This part holds a 258 x 172 x 10 mm tablet of 580 g, in landscape, on the sloping bracket of a lab instrument. Measure outwards from the bracket's face, and down the slope from its top. A 1.21 mm clamp plate, which hooks over the tablet's top edge, slides between bracket and cradle. The tablet's top edge lies at 1 mm and its bottom edge at 173 mm. A 170 x 60 mm foam pad behind it, centred at 88 mm, is squeezed to 3 mm. The bracket has two 4.5 mm holes at 88 mm, 100 mm apart, for hand-tightened M4 nuts at the rear. Keep the tablet's left edge free from 23 to 93 mm for buttons and jack, and from 140 mm down for leads; the screen starts 18 mm above the bottom edge. Fingers push with up to 10 N. Build 300 a year.

The tablet needs support below, at both sides and behind, and one sheet can give all of it: 1.21 mm DC01, laser cut, four bends, powder coated.

The back plate is 200 mm wide, so it carries the whole foam pad. Two hooks, each 20 mm wide, run on below it and take the tablet's weight. Their lips stand 6.8 mm up in front of the tablet, well short of the screen at 18.

Two side arms stop it sliding sideways, with 0.45 mm of play at each end for the coat and for tolerance. They are 20 mm high and centred 120 mm down, in the free stretch between jack and leads. They end about 3 mm behind the tablet's front, so they don't catch a finger.

Two M4 studs are pressed into 4 mm holes and point backwards through clamp and bracket, so no loose screw lies behind the tablet. Inner corners are rounded, and cut edges are brushed 0.3 mm.

The model, in build123d:

```python
"""Tablet cradle: x runs out from the bracket's face and z up the slope from its top, so places down the slope are negative."""

from build123d import *

T = 1.21
BEND = 1.5
EDGE_BREAK = 0.3  # brushed on the panels whose cut edges a hand meets
SIDES = (-1, 1)
SOFFIT = 540
TABLET, TABLET_TILT, TABLET_TOP, BRACKET_X = (10, 258, 172), 18, -1, 73
DESK = Pos(BRACKET_X, 0, SOFFIT) * Rot(0, -TABLET_TILT, 0)
WING_Y = 50
WING_Z = -88
PAD_GAP = 3
HOOK_WIDE = 20
HOOK_LIP = 8
TABLET_BACK = 2 * T + PAD_GAP
HOOK_FRONT = TABLET_BACK + TABLET[0] + T
UP = (0, 0, 1)
REARWARD = (-1, 0, 0)


def at(x, y, z, way=UP):
    """A place whose z axis points along way: for a stud, the way its thread points."""
    return Plane((x, y, z), z_dir=way).location


WING_STUDS = [DESK * at(2 * T, s * WING_Y, WING_Z, REARWARD) for s in SIDES]


def folded(plane, points, thick=T, bend=BEND):
    """Section of a bent sheet that lies to the left of points; a third number is that corner's inside radius."""
    radii = []
    for a, b, c in zip(points, points[1:], points[2:]):
        left = (b[0] - a[0]) * (c[1] - b[1]) > (b[1] - a[1]) * (c[0] - b[0])
        radii.append((b[2] if len(b) > 2 else bend) + thick * left)
    with BuildSketch(plane) as section:
        with BuildLine():
            FilletPolyline([point[:2] for point in points], radius=radii)
            offset(amount=thick, side=Side.LEFT)
        make_face()
    return section.sketch


def outline(plane, points):
    """A polygon; a third number rounds that corner."""
    with BuildSketch(plane) as shape:
        Polygon([point[:2] for point in points], align=None)
        for x, y, radius in (point for point in points if len(point) > 2):
            fillet(shape.vertices().sort_by_distance((x, y, 0))[0], radius)
    return shape.sketch


def holes(places, d, depth=12):
    with Locations(places):
        Hole(d / 2, depth)


def trim(shape):
    extrude(shape, 600, both=True, mode=Mode.INTERSECT)


def cut_edges(panel):
    """Both rims of a panel's cut faces; round and square holes stay sharp for what is clinched, snapped or welded into them."""
    across = panel.edges().filter_by(lambda edge: abs(edge.length - T) < 0.01)
    cuts = [face.edges() for face in panel.faces() if face.edges() & across and face.area < T * face.outer_wire().length / 2]
    rims = Wire.combine(edge for cut in cuts for edge in cut - across)
    return ShapeList(edge for rim in rims if len({edge.geom_type for edge in rim.edges()}) > 1 for edge in rim.edges())


def hooked(half, hook_y, end, root, tip):
    """A plate from end to root, with two hooks that run on to tip."""
    a, b = hook_y + HOOK_WIDE / 2, hook_y - HOOK_WIDE / 2
    right = [(half, end, 5), (half, root, 2), (a, root, 2), (a, tip), (b, tip), (b, root, 2)]
    return outline(Plane.YZ, right + [(-y, *rest) for y, *rest in reversed(right)])


brushed = True

low = TABLET_TOP - TABLET[2] - T
with BuildPart() as cradle:
    extrude(folded(Plane.XZ, [(T, -45), (T, low), (HOOK_FRONT, low), (HOOK_FRONT, low + HOOK_LIP)]), 100, both=True)
    trim(hooked(100, 82, -45, low + 22, low - 10))
    y = TABLET[1] / 2 + T + 0.45
    extrude(folded(Plane.XY.offset(-120), [(HOOK_FRONT - 4, y), (T, y), (T, -y), (HOOK_FRONT - 4, -y)]), HOOK_WIDE / 2, both=True)
    fillet(cradle.edges().filter_by(Axis.X).filter_by(lambda edge: edge.is_interior), BEND)
    if brushed:
        chamfer(cut_edges(cradle), EDGE_BREAK)
    holes([DESK.inverse() * place for place in WING_STUDS], 4)

result = cradle.part
```
